A diaphragm pump of 440 g hangs under a step in a drone's plastic tank, and this piece carries it. The datum lies on the step's flat underside, midway between its four threads, with x across and y toward the tail. The tank has four M4 threads at (±112, ±28) mm, whose positions vary by up to 1 mm as the plastic shrinks. The pump's foot has four 4.5 mm holes at x = −80 and −16, y = ±31 mm, reachable only from below once it is in place. Its outlet faces forward at x = 0, 28 mm below the step, where a stem up to 10 mm thick plugs in; the hose tee on that stem occupies the space more than 45 mm ahead. Room is ±145 mm across, 60 mm aft and 60 mm down. The pump runs at 3,000 rpm and must not shake in resonance. 2,000 a year, wetted by spray.

At 3,000 rpm the pump shakes at 50 Hz, so stiffness across the 224 mm between the tank's threads decides the shape. A flat strip 84 mm wide and 1.5 mm thick has a second moment of only 24 mm⁴. Bending one edge down by 48 mm makes a web of about 10,000 mm⁴ even at its windows, and an 18 mm lip stiffens the other edge. The first mode is estimated near 290 Hz, which is to be tested.

The channel is 5052-H32 sheet, which bends without cracking at the 2 mm inside radius. It is laser-cut, bent and powder coated, with no tool of its own at 2,000 a year.

The four tank holes are slots, 4.5 × 7.5 mm, which point at the bracket's centre. They follow the tank's shrinkage by 1.5 mm each way and still locate the bracket.

Four 4 mm holes take clinched studs, so the pump is nutted on from below. A 20 mm hole in the web passes the outlet's stem. Windows in the top and the web save mass.

The model, in build123d:

```python
"""Pump bracket, drawn with z up and the brief's datum at (0, 140, 200): a channel under the tank's step. Its web and its lip are two beams, and the pump hangs from studs beside both,
so that its first mode, near 290 Hz, lies far over its 50 Hz"""

import math
from build123d import *

M4_CLEAR = 4.5
TANK_STEP_Z = 200
SLOT_PLAY, SLOT_R = 1.5, 2.2                                                     # M4 slots give so much each way for the tank's shrinkage
PUMP_WEB_Y, PUMP_WEB_HALF, PUMP_WEB_BOTTOM, SHEET_T, SHEET_CORNER = 98, 129, 152, 1.5, 4
PUMP_Y = 140
PUMP_Z = 172
PUMP_LIP_H = 18
PUMP_BRACKET_SCREWS = [(x, PUMP_Y + y) for x in (-112, 112) for y in (-28, 28)]
PUMP_STUDS = [(x, y) for x in (-80, -16) for y in (-31, 31)]               # from the brief's datum
SUB = Mode.SUBTRACT
UP, DOWN = (0, 0, 1), (0, 0, -1)


def sin(a): return math.sin(math.radians(a))


def cos(a): return math.cos(math.radians(a))


def tan(a): return math.tan(math.radians(a))


def swung(p, a): return (p[0] * cos(a) - p[1] * sin(a), p[0] * sin(a) + p[1] * cos(a))


def rect(x0, x1, y0, y1): return [(x0, y0), (x1, y0), (x1, y1), (x0, y1)]


def level(z): return Plane.XY.offset(z)


def across(y): return Plane.XZ.offset(-y)


def slot(x, y, angle=0):
    """The corners round an M4 slot that runs at this angle."""
    return [(x + u, y + v) for u, v in (swung(p, angle) for p in rect(-M4_CLEAR / 2 - SLOT_PLAY, M4_CLEAR / 2 + SLOT_PLAY, -M4_CLEAR / 2, M4_CLEAR / 2))]


def area(points):
    return sum(a[0] * b[1] - a[1] * b[0] for a, b in zip(points, points[1:] + points[:1])) / 2


def shape(points, plane=Plane.XY, radius=0):
    """A polygon as a sketch, with rounded corners if a radius is given."""
    points = list(points)
    with BuildSketch(plane) as sketch:
        Polygon(*(points if area(points) > 0 else points[::-1]), align=None)
        if radius:
            fillet(sketch.vertices(), radius)
    return sketch.sketch


def slab(points, plane, depth, draft=0, radius=0, both=False, mode=Mode.ADD):
    """Extrudes a polygon from its plane, to the side that the depth's sign gives; the draft narrows it."""
    for way in (1, -1) if both else (math.copysign(1, depth),):
        face = shape([(u, way * v) for u, v in points], Plane(plane.origin, plane.x_dir, plane.z_dir * way), radius)
        extrude(face, abs(depth), taper=draft, mode=mode)


def turned(profile, at=(0, 0, 0), way=UP, mode=Mode.ADD):
    """Revolves (radius, height) points about the line from at along way."""
    frame = Plane(at, z_dir=way)
    revolve(shape(profile, Plane(frame.origin, frame.x_dir, -frame.y_dir)), Axis(at, way), mode=mode)


def pin(at, way, d, length, draft=0, mode=Mode.ADD):
    """A round boss or hole of diameter d where it starts."""
    turned([(0, 0), (d / 2, 0), (d / 2 - length * tan(draft), length), (0, length)], at, way, mode)


PUMP_LIP_Y, PUMP_BEND_R, PUMP_PORT_D, STUD_D = 2 * PUMP_Y - PUMP_WEB_Y, 2, 20, 4
PUMP_WINDOWS = [rect(x0, x1, PUMP_Y - 22, PUMP_Y + 22) for x0, x1 in ((-96, -8), (4, 96))]
PUMP_WEB_WINDOWS = [rect(s * 20, s * 88, 159, 182) for s in (1, -1)]
PUMP_SLOTS = [slot(x, y, math.degrees(math.atan2(y - PUMP_Y, x))) for x, y in PUMP_BRACKET_SCREWS]   # they point at the bracket's centre, and so follow the tank's shrinkage

front, rear, z, t = PUMP_WEB_Y, PUMP_LIP_Y, TANK_STEP_Z, SHEET_T
with BuildPart() as part:
    with BuildSketch(Plane.YZ.offset(-PUMP_WEB_HALF)) as section:
        Polygon((front, PUMP_WEB_BOTTOM), (front + t, PUMP_WEB_BOTTOM), (front + t, z - t), (rear - t, z - t), (rear - t, z - PUMP_LIP_H), (rear, z - PUMP_LIP_H), (rear, z), (front, z), align=None)
        fillet([v for v in section.vertices() if abs(v.Y - z) < 1e-6], PUMP_BEND_R + t)
        fillet([v for v in section.vertices() if abs(v.Y - z + t) < 1e-6], PUMP_BEND_R)
    extrude(amount=2 * PUMP_WEB_HALF)
    fillet([e for e in part.edges() if abs(e.length - t) < 1e-6], SHEET_CORNER)
    for corners in PUMP_SLOTS:
        slab(corners, level(z), -t, radius=SLOT_R, mode=SUB)
    for window in PUMP_WINDOWS:
        slab(window, level(z), -t, radius=SHEET_CORNER, mode=SUB)
    for window in PUMP_WEB_WINDOWS:
        slab(window, across(front), -t, radius=SHEET_CORNER, mode=SUB)
    for x, y in PUMP_STUDS:
        pin((x, PUMP_Y + y, z), DOWN, STUD_D, t, mode=SUB)
    pin((0, front, PUMP_Z), (0, 1, 0), PUMP_PORT_D, t, mode=SUB)

result = part.part
```
